Needed three times a year, this piece joins the left and right knee housings of a tracked robot, on an axis 170 mm above the ground. The housings' flat faces stand 122 mm either side of the middle; each is 274 mm across, with twelve evenly spaced M6 threads on a 262 mm circle, two of them 15° either side of the housing's upright, which leans 14° forward, and a spigot 244.9 mm in diameter and 3 mm long. Motor units up to 168 mm across reach in from both sides to 37 mm from the middle and must be plugged in by hand from above, while the joint carries about 950 N m of bending and up to 1,600 N m of twist, in mud and splashing water.

A large thin tube suits both bending and twist, and the motor units need the room inside anyway. I take 250 mm outside with a 2.5 mm wall, so the 245 mm bore fits the housings' spigots. Flanges 6 mm thick match the 274 mm faces, with twelve clearance holes for M6.

Hands reach the plugs through a window in the top, 110 mm straight across the tube by 140 mm along it, with 15 mm corners. It is the weak section: bending there, with the drain hole opposite, gives 950 N m × 131 mm / 9.8 million mm⁴ = 13 MPa. For twist, closed rings 52 mm long remain at both ends and keep the cut tube from warping; its stiffness is to be tested. Four M3 holes beside the window take a cover.

Water runs in through the housings, which are open toward the tracks, and without a drain it can rise to 73 mm below the axis before it runs out again. The motor units reach 84 mm below the axis, so they would stand 11 mm deep in it. A 10 mm hole through the wall opposite the middle of the window therefore drains the tube. Since the upright leans, 2.5 mm of water stays at the bottom, 36 mm below the motor units. Bending gives only 10 MPa there, and about three times that at the hole's edge.

The piece is turned from hollow 6061 bar, so flanges and bores come true in one piece without welding. The flanges leave 33 mm above the ground, which is the price of this axis height.

CAD program (build123d, mm):

```python
"""Cross tube. The origin is the middle of its axis; z runs along the axis, and +y is the housings' upright, where the window is."""

import math
from build123d import *

def spoke(radius, angle, about=(0, 0)):
    return about[0] + radius * math.cos(math.radians(angle)), about[1] + radius * math.sin(math.radians(angle))


def bolt_circle(d, count, start=0, about=(0, 0)):
    return [spoke(d / 2, start + 360 * k / count, about) for k in range(count)]


def grid(xs, ys):
    return [(x, y) for x in xs for y in ys]


def both(*sizes):
    return [sign * size for size in sizes for sign in (-1, 1)]


def flipped(points):
    """The same points with the second coordinate reversed: here, the profile's other end."""
    return [(x, -y) for x, y in points]


CLEAR = {3: 3.4, 4: 4.5, 5: 5.5, 6: 6.6, 8: 9, 10: 11}
LEAD_IN = 0.5
DRUM_D = 274
CROSS_TUBE_D, CROSS_TUBE_WALL, CROSS_TUBE_HALF, CROSS_FLANGE, CROSS_HOLES = 250, 2.5, 122, 6, bolt_circle(262, 12, 15)
CROSS_WINDOW, CROSS_LID_SCREWS, CROSS_LID_HOLES, CROSS_DRAIN = (55, 70), (61, 119), grid([0], both(50)), 10


def corner_edges(points, radii, closed):
    """Lines through points, with an arc at each one that has a radius."""
    ends, edges = [], []
    for k, (point, radius) in enumerate(zip(points, radii)):
        if not radius:
            ends.append((point, None, point))
            continue
        back, on = (points[k - 1] - point).normalized(), (points[(k + 1) % len(points)] - point).normalized()
        half = math.radians(back.get_angle(on)) / 2
        middle = point + (back + on).normalized() * (radius / math.sin(half) - radius)
        ends.append((point + back * (radius / math.tan(half)), middle, point + on * (radius / math.tan(half))))
    for k, (first, middle, last) in enumerate(ends):
        if middle is not None:
            edges.append(Edge.make_three_point_arc(first, middle, last))
        following = ends[(k + 1) % len(ends)][0]
        if (closed or k + 1 < len(ends)) and (following - last).length > 1e-6:
            edges.append(Edge.make_line(last, following))
    return edges


def outline(*corners):
    """A face through corners (x, y) or (x, y, radius)."""
    if sum(a[0] * b[1] - a[1] * b[0] for a, b in zip(corners, corners[1:] + corners[:1])) < 0:
        corners = corners[::-1]
    return Face(Wire(corner_edges([Vector(*c[:2]) for c in corners], [c[2] if len(c) > 2 else 0 for c in corners], True)))


def oblong(x0, x1, y0, y1, radius=0):
    return outline((x0, y0, radius), (x1, y0, radius), (x1, y1, radius), (x0, y1, radius))


def disc(d, at=(0, 0)):
    return Face(Wire.make_circle(d / 2, Plane(origin=(*at, 0))))


def pad(faces, z0, z1, plane=Plane.XY, mode=Mode.ADD):
    """Extrudes faces from z0 to z1 above the plane."""
    faces = faces if isinstance(faces, list) else [faces]
    extrude([face.moved(plane.offset(z0).location) for face in faces], amount=z1 - z0, dir=plane.z_dir, mode=mode)


def pocket(faces, z0, z1, plane=Plane.XY):
    pad(faces, z0, z1, plane, Mode.SUBTRACT)


def holes(points, d, z0, z1, plane=Plane.XY):
    pocket([disc(d, point) for point in points], z0, z1, plane)


def radial(angle, z=0, radius=0):
    """A plane that looks outward from the z axis."""
    return Plane((*spoke(radius, angle), z), x_dir=(*spoke(1, angle + 90), 0), z_dir=(*spoke(1, angle), 0))


def turned(*profile, lead=LEAD_IN, at=(0, 0), mode=Mode.ADD):
    """Revolves a closed profile of (diameter, z); its square outer corners get a lead-in."""
    points = [Vector(d / 2, z) for d, z in profile]
    sense, corners = sum(a.cross(b).Z for a, b in zip(points, points[1:] + points[:1])), []
    for k, point in enumerate(points):
        back, on = points[k - 1] - point, points[(k + 1) % len(points)] - point
        outer = lead and point.X and abs(back.dot(on)) < 1e-6 and on.cross(back).Z * sense > 0 and min(back.length, on.length) > 2.5 * lead
        corners += [point + back.normalized() * lead, point + on.normalized() * lead] if outer else [point]
    section = outline(*[(c.X, c.Y) for c in corners]).moved(Location((*at, 0)) * Plane.XZ.location)
    revolve(section, Axis((*at, 0), (0, 0, 1)), mode=mode)


across, along = CROSS_WINDOW
half = [(CROSS_TUBE_D - 2 * CROSS_TUBE_WALL, CROSS_TUBE_HALF), (DRUM_D, CROSS_TUBE_HALF), (DRUM_D, CROSS_TUBE_HALF - CROSS_FLANGE), (CROSS_TUBE_D, CROSS_TUBE_HALF - CROSS_FLANGE)]
with BuildPart() as tube:
    turned(*half, *flipped(reversed(half)))
    holes(CROSS_HOLES, CLEAR[6], -CROSS_TUBE_HALF, CROSS_TUBE_HALF)
    pocket(oblong(-across, across, -along, along, 15), 0, CROSS_TUBE_D, radial(90))  # both knees are plugged in here
    holes([(0, 0)], CROSS_DRAIN, 110, DRUM_D / 2, radial(270))  # lets out water that comes in through the housings
    for angle in CROSS_LID_SCREWS:
        holes(CROSS_LID_HOLES, 3, 110, CROSS_TUBE_D / 2, radial(angle))

result = tube.part
```
